Six rods carry this part at the bottom of a delta robot, and it carries the turning spindle of the gripper. With the plane of the ball joints as z 0 and the spindle's axis as centre, the joints sit in three pairs, 120° apart, on lines 40 mm from the centre; each is an M8 stud, 14 mm long, whose shoulder seats 22 mm to one side of its pair's middle, and two bearings of 32 mm outside diameter and 9 mm width lie at z −31 to −22 and −8 to 1, with a 28 mm passage needed above them. At 100 m/s² the gripper and its pack pull 170 N level about 190 mm below the joints, reversing at every pick, and single rods reach 1250 N by estimate, so 300 light, wipeable pieces are wanted a year.

Everything here is accelerated at 100 m/s², so I want metal only between studs and bearings. That gives a branched shape, which investment casting in A356 makes at 300 a year with little milling.

Three crossbars, 16 mm thick and 44 mm long, take a stud at each end, with threads 16 mm deep. An 8 mm web joins them. The hub hangs below as a cone, 50 mm at the web and 42 mm at its foot.

The level pull makes a tilting moment of 170 N × 0.19 m = 32 Nm, which the bearings pass into the hub. A 9 mm radius blends hub into web, and a 4 mm rib runs under each crossbar to carry it outward.

The bore is finished in one set-up, 0.01 mm under the bearings' size. A 3 mm lip with the 28 mm passage stops the upper bearing, and a circlip groove holds the lower one. The wall at the groove is still over 4 mm.

CAD program (build123d, mm):

```python
"""Moving plate."""

import math
from build123d import *

PLATE_R = 40
THIRDS = (0, 120, 240)
PITCH = {3: 0.5, 4: 0.7, 5: 0.8, 6: 1, 8: 1.25, 10: 1.5, 12: 1.75}
CORE = {3: 2.5, 4: 3.3, 5: 4.2, 6: 5, 8: 6.8, 10: 8.5}
THREAD_DEPTH = {3: 8, 4: 10, 5: 12, 6: 14, 8: 13, 10: 22}  # of blind holes
LEAD_IN = 0.5
LIGHT_GRIP = 0.01
BAR_D = 16
BAR = 44
STUD_D = 8
STUD_SEAT = 16
WEB_T, WEB_SIDE, PLATE_CONE, PLATE_FLARE, PLATE_BOTTOM = 8, 32, (50, 42), 9, -36
PLATE_RIB_T, PLATE_RIB_Z = 4, -24
PLATE_BEARING, PLATE_BEARING_Z, PLATE_LIP = (15, 32, 9), (-31, -8), 28
BORE_CLIP = (33.7, 1.2)


def spun(points, angles=THIRDS):
    """The points of one sector, repeated at each angle."""
    return [(*tuple(Vector(x, y).rotate(Axis.Z, a))[:2], *rest) for a in angles for x, y, *rest in points]


UP, DOWN = (Align.CENTER, Align.CENTER, Align.MIN), (Align.CENTER, Align.CENTER, Align.MAX)


def bends_of(corners, grow=0):
    """For each corner of an anticlockwise polygon grown by grow: where its arc starts, its middle, its end, and its radius (negative if hollow)."""
    out = []
    for before, (x, y, radius), after in zip(corners[-1:] + corners[:-1], corners, corners[1:] + corners[:1]):
        here = Vector(x, y)
        a, b = (here - Vector(*before[:2])).normalized(), (Vector(*after[:2]) - here).normalized()
        turn = math.atan2(a.cross(b).Z, a.dot(b))
        outward = Vector(a.Y + b.Y, -a.X - b.X).normalized()
        here += outward * (grow / math.cos(turn / 2))
        radius = math.copysign(max(radius + (grow if turn > 0 else -grow), 1), turn) if radius else 0
        leg = radius * math.tan(turn / 2)
        out.append((here - a * leg, here - outward * (radius / math.cos(turn / 2) - radius), here + b * leg, radius))
    return out


def outline(corners, z=0, grow=0):
    """A polygon with rounded corners, at height z."""
    bends, edges = bends_of(corners, grow), []
    for (start, middle, end, radius), following in zip(bends, bends[1:] + bends[:1]):
        edges += [Edge.make_three_point_arc(start, middle, end)] if radius else []
        edges.append(Edge.make_line(end, following[0]))
    return Pos(0, 0, z) * Face(Wire(edges))


def top(points, z):
    """Places on a face that looks up."""
    return [Pos(x, y, z) for x, y in points]


def under(points, z):
    """Places on a face that looks down."""
    return [Pos(x, y, z) * Rot(180, 0, 0) for x, y in points]


def facing(point, way):
    return Plane(point, z_dir=way).location


def holes(places, d, depth):
    with Locations(*places):
        Cylinder(d / 2, depth, align=DOWN, mode=Mode.SUBTRACT)


def tapped(places, d, depth=None):
    """Blind tapped holes; the drill goes three pitches deeper."""
    depth = depth or THREAD_DEPTH[d]
    holes(places, d, depth)
    holes(places, CORE[d], depth + 3 * PITCH[d])


def seat(places, d, depth):
    """A bore with its lead-in chamfer."""
    holes(places, d, depth)
    with Locations(*places):
        Cone(d / 2, d / 2 + LEAD_IN, LEAD_IN, align=DOWN, mode=Mode.SUBTRACT)


BAR_ENDS = [Rot(0, 0, a) * facing((PLATE_R, side * BAR / 2, 0), (0, side, 0)) for a in THIRDS for side in (-1, 1)]


def plate_form(stock=0):
    with BuildPart() as p:
        extrude(outline(spun([(PLATE_R, -WEB_SIDE / 2, 0), (PLATE_R, WEB_SIDE / 2, 0)])), WEB_T / 2, both=True)
        with PolarLocations(PLATE_R, 3):
            Cylinder(BAR_D / 2, BAR + 2 * stock, rotation=(90, 0, 0))
        with Locations((0, 0, PLATE_BOTTOM)):
            Cone(PLATE_CONE[1] / 2, PLATE_CONE[0] / 2, -WEB_T / 2 - PLATE_BOTTOM, align=UP)
        fillet(p.edges().filter_by(GeomType.CIRCLE).sort_by(SortBy.RADIUS)[-1], PLATE_FLARE)
        with BuildSketch(*[Plane.XZ.rotated((0, 0, a)) for a in THIRDS]):  # a rib under each crossbar
            Polygon((PLATE_CONE[1] / 2, 0), (PLATE_CONE[1] / 2, PLATE_RIB_Z), (PLATE_R, -WEB_T / 2), (PLATE_R, 0), align=None)
        extrude(amount=PLATE_RIB_T / 2, both=True)
    return p.part


with BuildPart() as p:
    add(plate_form())
    seat(under([(0, 0)], PLATE_BOTTOM), PLATE_BEARING[1] - LIGHT_GRIP, PLATE_BEARING_Z[1] + PLATE_BEARING[2] - PLATE_BOTTOM)
    holes(top([(0, 0)], WEB_T / 2), PLATE_LIP, WEB_T)
    holes(top([(0, 0)], PLATE_BEARING_Z[0]), BORE_CLIP[0], BORE_CLIP[1] + 0.1)
    tapped(BAR_ENDS, STUD_D, STUD_SEAT)

result = p.part
```
